Each fan carries its own code, so that it can be traced when it is parted from its carrier.

- The code goes on a flat strip of the fan's plastic shroud, 15.6 mm wide and 30 mm long between two flanges.
- A plastic cover is pushed on afterwards. It passes 0.2 mm above the strip and must not catch the code.
- The code must stay on and readable for five years in moving air of 45 °C.
- It has to hold a small two-dimensional code of about 8 mm square.
- 200,000 a year, each with a different code.

A different code on every fan rules out moulding it in, so it is a printed label: polyester film with adhesive, die-cut from the roll. Polyester does not shrink or turn brittle at 45 °C as paper would.

The label is 13 x 10 mm. Across the 15.6 mm strip this leaves 1.3 mm on each side for placing it by hand or machine, and the 8 mm code keeps a clear border.

It is 0.1 mm thick, half of the 0.2 mm under the cover. The corners are rounded to 1.3 mm, because a square corner is where a passing cover or a fingernail starts to peel a label.

The part in FreeCAD (millimetres):

```python
"""Fan label."""

import FreeCAD as App
import Part
from FreeCAD import Vector

LABEL_T = 0.1
LABEL_R = 1.3
FAN_LABEL = (13, 10)

length, width = FAN_LABEL
label = Part.makeBox(length, width, LABEL_T, Vector(-length / 2, -width / 2, 0))
corners = [
    e for e in label.Edges
    if abs(e.Vertexes[0].Z - e.Vertexes[1].Z) > LABEL_T / 2
]
result = label.makeFillet(LABEL_R, corners)

Part.show(result)
```
